We need the wiring box for the top of a mains-voltage solenoid valve. Origin: centre of its underside, x along the valve, z up, mm.

- Valve body: 1 mm gasket, squeezed to 0.8; M4 screws at (2, -15), (-2, 15).
- M5 bolts with 8.5 heads drop through to the body at (21.5, ±15.5), (-19, ±16.25), with the lid closed.
- Coils slide up to x = ±32.5. Each brings two 5 mm sleeves at y = ±5, z = 8.7, with 5 × 2 O-rings, and a shoulder 28 wide, up to z = 14.7.
- 1/2-14 NPT conduit at either end; its 27 mm fitting stays on while a coil slides out.
- Board: z = 12.7, M3 at (5, 5), (-5, -5).
- Earth: M4 at (9.8, 16), z = 27, bonded to the body.
- Lid: z = 39.5, M3 at (±28.3, ±19.5).

Splashes must stay out. Pitch between valves is 50. 20,000 a year.

Conduit threads, an earth path and many openings in one light part point to die-cast A380. The metal itself joins the earth boss to the valve body through the screws.

The room is a cross, which leaves the four corners for bolt wells. These are 9.1 mm at their narrowest, and the bolt heads land on the body, so the bolts clamp no aluminium.

A conduit thread 13.6 mm long does not fit in the end wall, so a hood carries it out over each coil to x = ±47. Its centre is at z = 28.5: a 27 mm fitting then reaches down to 15, just above the coil's shoulder.

One slide at each end forms the coil recess, sleeve holes, O-ring seats and conduit hole. The seats lie 1.5 mm from the coil's face and squeeze the rings by 25%. The threads are cut afterwards.

The long side walls are 2.3 to 3 mm thick along the room, with draft. Beside the two bolt wells at x = -19 they thin to 1.45 mm at the underside. The heavy outer corners and the earth boss are cored from below. Four 0.8 mm feet limit the gasket's squeeze.

CAD program (build123d, mm):

```python
"""Box."""

from math import radians, tan
from build123d import *

BOLTS = [(21.5, -15.5), (-19, -16.25), (-19, 16.25), (21.5, 15.5)]
BOLT_MID = (BOLTS[0][0] + BOLTS[1][0]) / 2
BODY_L = 65
BODY_H = 46.5
AXIS_H = 24
END = BODY_L / 2
BOX_SCREWS, M4_TAP, M4_DRILL, M3_TAP, M3_DRILL = [(2, -15), (-2, 15)], 9, 11.5, 6.5, 8.5
SHOULDER_W = 28
PIN_PITCH = 10
PIN_H = 32
SLEEVE_D, SLEEVE_L, SLEEVE_GLAND = 5, 6, 1.5
PINS = [(s * PIN_PITCH / 2, PIN_H) for s in (1, -1)]
BOX_L, BOX_W, HOOD_W, RIM, FLOOR = 94, 46.5, 30, 39.5, 2.5
HOOD_UNDER, HOOD_ROOT, HOOD_TIP, SKIRT_X = 15.7, 45.5, 41, 40
CONDUIT_H = 28.5
NPT_D = 21.34
NPT_GAUGE = 19.77
NPT_HEIGHT = 1.33
NPT_TAPER = 1 / 16
NPT_THREAD_L = 13.6
NPT_DEPTH = 16.5
NPT_CORE = NPT_GAUGE - NPT_HEIGHT  # minor diameter at the mouth
NPT_END_D = NPT_GAUGE + NPT_HEIGHT - NPT_THREAD_L * NPT_TAPER
WELL_D, WALL_X = 9.5, END - 0.3
BOX_FEET, BOX_HOLE = [*BOX_SCREWS, (-23.5, 0), (23.5, 0)], 4.3
LID_SCREWS = [(x, y) for x in (-28.3, 28.3) for y in (-19.5, 19.5)]
BOARD_SCREWS = [(-5, -5), (5, 5)]
BOARD_H = 12.7
EARTH_AT = (9.8, 16)
EARTH_H = 27
BOX_GAP = 0.8
CAP_T = 2
AXIS_Z, BOX_Z = CAP_T + AXIS_H, CAP_T + BODY_H + BOX_GAP
PIN_Z = AXIS_Z + PIN_H
UP = (Align.CENTER, Align.CENTER, Align.MIN)
CUT = Mode.SUBTRACT


def slope(length, degrees):
    return length * tan(radians(degrees))


def turned(*points, mode=Mode.ADD):
    """Revolves a half section of (radius, z) points about z."""
    with BuildSketch(Plane.XZ) as section:
        Polygon(*points, align=None)
    revolve(section.sketch, Axis.Z, mode=mode)


def drafted(plane, length, degrees, mode=Mode.ADD):
    """Extrudes the last sketch from its plane, with walls that lean inward."""
    for prism in extrude(amount=length, mode=Mode.PRIVATE).solids():
        walls = prism.faces() - prism.faces().filter_by(plane)
        add(prism.draft(walls, plane if length > 0 else -plane, degrees), mode=mode)


def blind_hole(d, depth, point=118, thread=0, thread_depth=0):
    """The room of a drilled, perhaps tapped hole from z = 0 downward."""
    with BuildPart() as hole:
        turned((0, 0), (d / 2, 0), (d / 2, -depth), (0, -depth - slope(d / 2, 90 - point / 2)))
        if thread:
            Cylinder(thread / 2, 2 * thread_depth)
            split(bisect_by=Plane.XY, keep=Keep.BOTTOM)
    return hole.part


def room_outline(inset=0):
    """The cross-shaped room between the bolt wells, at the box's rim"""
    with BuildSketch() as room:
        Rectangle(59 - 2 * inset, 17.6 - 2 * inset)
        with Locations((BOLT_MID, 0)):
            Rectangle(26.5 - 2 * inset, 41.5 - 2 * inset)
        corners = room.vertices().sort_by_distance((BOLT_MID, 0, 0))
        fillet(corners[4:], 3 - inset)
        fillet(room.vertices().sort_by_distance((BOLT_MID, 0, 0))[:4], 7 + inset)
    return room.sketch


def box_side_core():
    """What a slide forms at the +x end: coil recess, pin holes with their seal seats, conduit hole and throat."""
    wall, seat = Plane.YZ.offset(WALL_X), Plane.YZ.offset(END - SLEEVE_GLAND)
    with BuildPart() as core:
        with BuildSketch(wall):
            RectangleRounded(SHOULDER_W + 0.7, 2 * HOOD_UNDER, 1.5)
        drafted(wall, 20, -1.5)
        with BuildSketch(seat), Locations((0, PIN_Z - BOX_Z)):
            SlotCenterToCenter(PIN_PITCH, 10)
        extrude(amount=SLEEVE_GLAND, taper=-4)
        with Locations(wall):
            with Locations(*[(y, PIN_Z - BOX_Z, -SLEEVE_L) for y, _ in PINS]):
                Cone(SLEEVE_D / 2 + 0.28, SLEEVE_D / 2 + 0.48, SLEEVE_L, align=UP)
            with Locations((0, CONDUIT_H, -5)):
                Cone(7.75, 7.95, 6.5, align=UP)
            with Locations((0, CONDUIT_H, 1.5)):
                Cone(NPT_CORE / 2 - 0.7, NPT_CORE / 2 - 0.2, 18, align=UP)
    return core.part


def box_casting():
    tip, parting, rim = BOX_L / 2, Plane.XY.offset(CONDUIT_H), Plane.XY.offset(RIM)
    with BuildPart() as box:
        with BuildSketch(parting) as plan:
            Polygon((0, -BOX_W / 2), (END, -BOX_W / 2), (tip, -HOOD_W / 2), (tip, HOOD_W / 2), (END, BOX_W / 2), (0, BOX_W / 2), align=None)
            mirror(about=Plane.YZ)
        extrude(amount=HOOD_ROOT - CONDUIT_H + 1, taper=1)
        extrude(plan.sketch, -CONDUIT_H, taper=1)
        with BuildSketch(Plane.XZ) as side:
            Polygon((0, 0), (END, 0), (SKIRT_X, 1.3), (SKIRT_X + 1.3, HOOD_UNDER), (tip, HOOD_UNDER), (tip, HOOD_TIP), (END + 0.1, HOOD_ROOT),
                    (END - 0.1, RIM), (0, RIM), align=None)
            fillet(side.vertices().sort_by_distance((SKIRT_X, HOOD_UNDER, 0))[0], 2)
            mirror(about=Plane.YZ)
        extrude(amount=BOX_W, both=True, mode=Mode.INTERSECT)
        fillet([e for e in box.edges() if e.center().Z > HOOD_TIP - 0.5 and abs(e.center().X) > END + 2], 1)
        with BuildSketch(rim):
            add(room_outline())
        drafted(rim, FLOOR - RIM, 1.5, CUT)
        with Locations(*BOARD_SCREWS):
            Cone(3.6, 3.2, BOARD_H, align=UP)
        fillet(box.edges().filter_by(Plane.XY).filter_by_position(Axis.Z, FLOOR - 0.1, FLOOR + 0.1), 0.8)
        with BuildSketch(), Locations(EARTH_AT), Locations((1, 0.5)):
            RectangleRounded(12, 11, 3.5)
        drafted(Plane.XY, EARTH_H, 1.5)
        with Locations(EARTH_AT):
            Cone(3.8, 3.1, EARTH_H - 6.5, align=UP, mode=CUT)
        with Locations(*[(x, y, -BOX_GAP) for x, y in BOX_FEET]):  # feet limit the gasket's squeeze
            Cone(3.2, 3.4, BOX_GAP, align=UP)
        with Locations(*BOLTS):  # wells for the mounting bolts
            Cone(WELL_D / 2 + 0.3, WELL_D / 2 - 0.2, CONDUIT_H, align=UP, mode=CUT)
            with Locations(parting):
                Cone(WELL_D / 2 - 0.2, WELL_D / 2, RIM - CONDUIT_H, align=UP, mode=CUT)
        with BuildSketch() as pockets:  # the heavy corners are cored from below
            Polygon((30, 11.8), (42.5, 11.8), (42.5, 15.4), (32.5, 20.6), (30, 17.5), align=None)
            fillet(pockets.vertices(), 1.5)
            mirror(about=Plane.XZ)
            mirror(about=Plane.YZ)
        drafted(Plane.XY, RIM - 2.5, 1.5, CUT)
        with PolarLocations(0, 2):
            add(box_side_core(), mode=CUT)
    return box.part


with BuildPart() as box:
    add(box_casting())
    with PolarLocations(0, 2), Locations(Pos(BOX_L / 2, 0, CONDUIT_H) * Rot(0, 90, 0)):
        CounterSinkHole(NPT_END_D / 2, NPT_D / 2, NPT_THREAD_L, 90)
        with Locations((0, 0, -NPT_DEPTH)):
            Cone((NPT_CORE - NPT_DEPTH * NPT_TAPER) / 2, NPT_CORE / 2, NPT_DEPTH, align=UP, mode=CUT)
    with Locations(*[(x, y, RIM) for x, y in LID_SCREWS], *[(x, y, BOARD_H) for x, y in BOARD_SCREWS]):
        add(blind_hole(2.5, M3_DRILL, 118, 3, M3_TAP), mode=CUT)
    with Locations((*EARTH_AT, EARTH_H)):
        add(blind_hole(3.3, M4_DRILL, 118, 4, M4_TAP), mode=CUT)
    with Locations(*BOX_SCREWS):
        Hole(BOX_HOLE / 2, FLOOR)

result = box.part
```
